The operator sets a roller carriage to the height that suits a rotor's journal. Give him a scale in journal diameters, 10 to 90 mm, so that he need not measure.

It lies in a pocket in the front edge of a steel post. The pocket is 12.4 mm wide, 92.4 high and 1.1 deep with 3 mm corners, and its middle is 350 mm above the base. The carriage slides over the post with only 0.1 mm clearance, so nothing may stand proud.

The carriage's lower edge is the pointer. For a journal of diameter d its height above the base is 400.2 - √(((d + 90)/2)² - 46²) mm. Oil and dust get on the scale, and it is wiped often. There is no load. Two go on each machine, 240 a year.

The scale is not linear, so a bought rule will not do. By the formula the 10 mm mark lies 380.6 mm above the base and the 90 mm mark 322.9. The 5 mm steps shrink from 5.7 mm at the thin end to 2.9 at the thick end, which still leaves room for a line at each step: 17 in all.

A laser engraves the lines and figures and cuts the outline from 0.8 mm aluminium sheet in one job, so lines and edges agree. The strip is 12 x 92 mm with 3 mm corners, which gives 0.2 all round in the pocket. At 1 mm thick it would lie 0.1 below the post's face, but only without paint and glue. About 0.05 of paint and 0.1 of glue would lift it 0.05 proud, which the brief forbids. At 0.8 mm the strip lies 0.15 below, safe from the carriage.

Lines are 0.3 wide and 0.3 deep, so wiping does not remove them. Tens are 8 mm long and fives 4, which lets the eye count. The strip is painted white, and is glued in, as screw heads would foul the carriage.

Without figures the operator couldn't tell which diameter a line stands for, and the strip could be glued in upside down, which would put the top line 3.5 mm too low. So all lines start at the left edge, and the laser engraves 10 to 90 in figures 2.5 mm high in the 4 mm that this leaves beside the tens. They are made of straight strokes as wide and deep as the lines, and two of them side by side take 3.4 mm. Each figure goes just below the level of its line, as the carriage hides what lies above its edge. White lines on a white strip would also be hard to see, so lines and figures are filled with black paint once the white is dry, and the face is wiped clean.

The model, in CadQuery:

```python
"""Journal scale, lying on its back: y points up the post, from the strip's middle, which is 350 above the base."""

import math
import cadquery as cq

FOOT_H = 110
BED_H = 300
BED_TOP = FOOT_H + BED_H
AXIS_Z = 1008
BASE_H = 147
BASE_TOP = BED_TOP + BASE_H
TAG_T = 0.8
SCALE_W = 12
SCALE_Z = (304, 396)
SCALE_JOURNALS = range(10, 91, 5)
TICK = 0.3  # width and depth of lines and figures, which are filled with black paint
FIGURE_W = 1.4
FIGURE_H = 2.5
FIGURE_X = (3, 5)  # middles of the two figures beside a ten
# The strokes of 0 to 9, each between two of a figure's six corners: 0 and 1 at its foot, 2 and 3 halfway, 4 and 5 at its top
FIGURES = ("01 15 54 40", "15", "45 53 32 20 01", "45 51 10 23", "42 23 51",
           "54 42 23 31 10", "54 40 01 13 32", "45 51", "01 15 54 40 23", "32 24 45 51 10")
CARRIAGE_Z = 898
JOURNAL_D = 60
ROLLER_D = 90
ROLLER_Y = 46
ROLLER_Z = AXIS_Z - math.sqrt(((JOURNAL_D + ROLLER_D) / 2) ** 2 - ROLLER_Y ** 2)


def mid(ends):
    return (ends[0] + ends[1]) / 2


def span(ends):
    return ends[1] - ends[0]


def carriage_edge(journal):
    """The height of a carriage's lower edge above the base, at which a journal of this diameter lies on the machine's axis."""
    return AXIS_Z - math.sqrt(((journal + ROLLER_D) / 2) ** 2 - ROLLER_Y ** 2) - ROLLER_Z + CARRIAGE_Z - BASE_TOP


def scale_ticks():
    """The middle and size of the tick for each journal diameter; all start at the left edge, and the tens are long."""
    lengths = [SCALE_W - (8 if d % 10 else 4) for d in SCALE_JOURNALS]
    return [((length - SCALE_W) / 2, carriage_edge(d) - mid(SCALE_Z), length, TICK) for d, length in zip(SCALE_JOURNALS, lengths)]


def figure_strokes():
    """The middle and size of each stroke of the figures, which stand just below the level of their tens."""
    across, up = FIGURE_W - TICK, (FIGURE_H - TICK) / 2
    strokes = []
    for d in SCALE_JOURNALS:
        if d % 10:
            continue
        foot = carriage_edge(d) - mid(SCALE_Z) - TICK / 2 - FIGURE_H
        for x, figure in zip(FIGURE_X, str(d)):
            corners = [(x + i * across / 2, foot + k * up) for k in range(3) for i in (-1, 1)]
            for a, b in FIGURES[int(figure)].split():
                (x0, y0), (x1, y1) = corners[int(a)], corners[int(b)]
                strokes.append((mid((x0, x1)), mid((y0, y1)), abs(x1 - x0) + TICK, abs(y1 - y0) + TICK))
    return strokes


strip = (
    cq.Workplane("XY")
    .box(SCALE_W, span(SCALE_Z), TAG_T, centered=(True, True, False))
    .edges("|Z")
    .fillet(3)
)
for x, y, length, height in scale_ticks() + figure_strokes():
    strip = strip.cut(cq.Workplane("XY", origin=(x, y, TAG_T - TICK)).rect(length, height).extrude(TICK))

result = strip
```
